Two loose hatches lie in the deck of a carrier vehicle and must finish level with it. This part holds them up; one is needed at each of three lines across the deck, 250 apart, with the hatches between.

Datum: the middle of such a line, at the deck's underside. Deck and hatches are both 5 mm aluminium. The deck's edge is 14.5 from the line, and the hatch begins at 15.5 and is 309 wide. The deck has M4 threads on the line, at 0 and 120 to each side. Frame pads begin 160 to each side.

A battery is lifted out between the middle and rear lines; it occupies 62 to 212 behind the middle one. Allow 300 N from a hand near a hatch's edge. 360 a year, one design for all three lines.

Deck and hatch have the same thickness, so a flat strip screwed under the deck makes them flush with no machining. I laser-cut it from 2 mm galvanised DX51D.

It is 49 wide, symmetrical about its line. That puts 9 under the hatch's edge on either side, so the middle piece carries both hatches and the end ones are the same part. Between two strips 201 stays open, and the battery passes with 13 to spare at its nearer side.

The length is 300, nearly the hatch's width, and ends 10 before the frame pads. Three 4.5 mm holes take M4 screws from below, so no heads stand on the deck.

The strip hangs from its screws, and a hand's 300 N acts about 20 from their line. If only 50 mm of the strip carries it, less the 4.5 hole, the stress is 300 x 20 / (45.5 x 2² / 6), about 200 MPa. DX51D has no guaranteed yield strength, so the strip as drawn may stay bent and let the hatch sink. Before it is made, the steel must change to galvanised S350GD, also 2 mm, which yields at 350 MPa or more.

The model, in CadQuery:

```python
"""Hatch ledge. z = 0 is its underside, 2 below the brief's datum; its top lies against the deck."""

import cadquery as cq

TUBE = 25
CROSS_Y = 250
HATCH_CLEAR = 3
HATCH_L = CROSS_Y - TUBE - 2 * HATCH_CLEAR
LEDGE_L, LEDGE_LAP, LEDGE_SCREW_XS = 300, 9, (-120, 0, 120)  # under the deck, along each of the three lines
LEDGE_W = CROSS_Y - HATCH_L + 2 * LEDGE_LAP
SHEET_T = 2
CLEAR = {3: 3.4, 4: 4.5, 5: 5.5, 6: 6.6, 8: 9, 10: 11}

ledge = (
    cq.Workplane("XY")
    .rect(LEDGE_L, LEDGE_W)
    .extrude(SHEET_T)
    .edges("|Z")
    .fillet(5)
    .faces(">Z")
    .workplane(origin=(0, 0, SHEET_T))
    .pushPoints([(x, 0) for x in LEDGE_SCREW_XS])
    .hole(CLEAR[4])
)

result = ledge
```
